To pick up the film of dust that suction leaves, a robot vacuum trails a washable cloth over hard, dry floors. It is sewn under a 1 mm plastic carrier that spans x −13 to −81 and y ±53 from the robot's centre, with R2 front and R27 rear corners; hanging free, the carrier's underside would be 1.4 mm above the floor, and it pushes back with about 0.4 N for each millimetre that it is lifted. Rubber of the inlet's scraper ends at x −8.1 and wheels run from y ±59.5 outward, the cloth should bear with 0.2 to 0.3 N so as not to brake the robot, and the yearly quantity is 100,000.

Fine dust clings to microfibre without water, and it can be washed many times, so the cloth is cut from microfibre pad. A flat shape with no folds needs only one stroke of a cutting die.

It measures 70 × 108 and stands 1 mm out all round, so the carrier's hard edge doesn't touch the floor. The corners follow the carrier, R3 in front and R28 behind. In front it stays about 4 mm clear of the scraper, and at the sides more than 5 mm clear of the wheels.

The thickness sets the pressure. At 2 mm it lifts the carrier by 0.6, which gives 0.6 × 0.4 = 0.24 N. A pad of 3 mm would press with more than twice that and hold the robot back.

The model, in CadQuery:

```python
"""Mop cloth."""

import cadquery as cq

MOP_FRONT, MOP_REAR, MOP_HALF, MOP_T, MOP_CORNER = -12, -82, 54, 2, 28

result = (
    cq.Workplane("XY")
    .box(MOP_FRONT - MOP_REAR, 2 * MOP_HALF, MOP_T, centered=(False, True, False))
    .translate((MOP_REAR, 0, 0))
    .edges("|Z and <X")
    .fillet(MOP_CORNER)
    .edges("|Z and >X")
    .fillet(3)
)
```
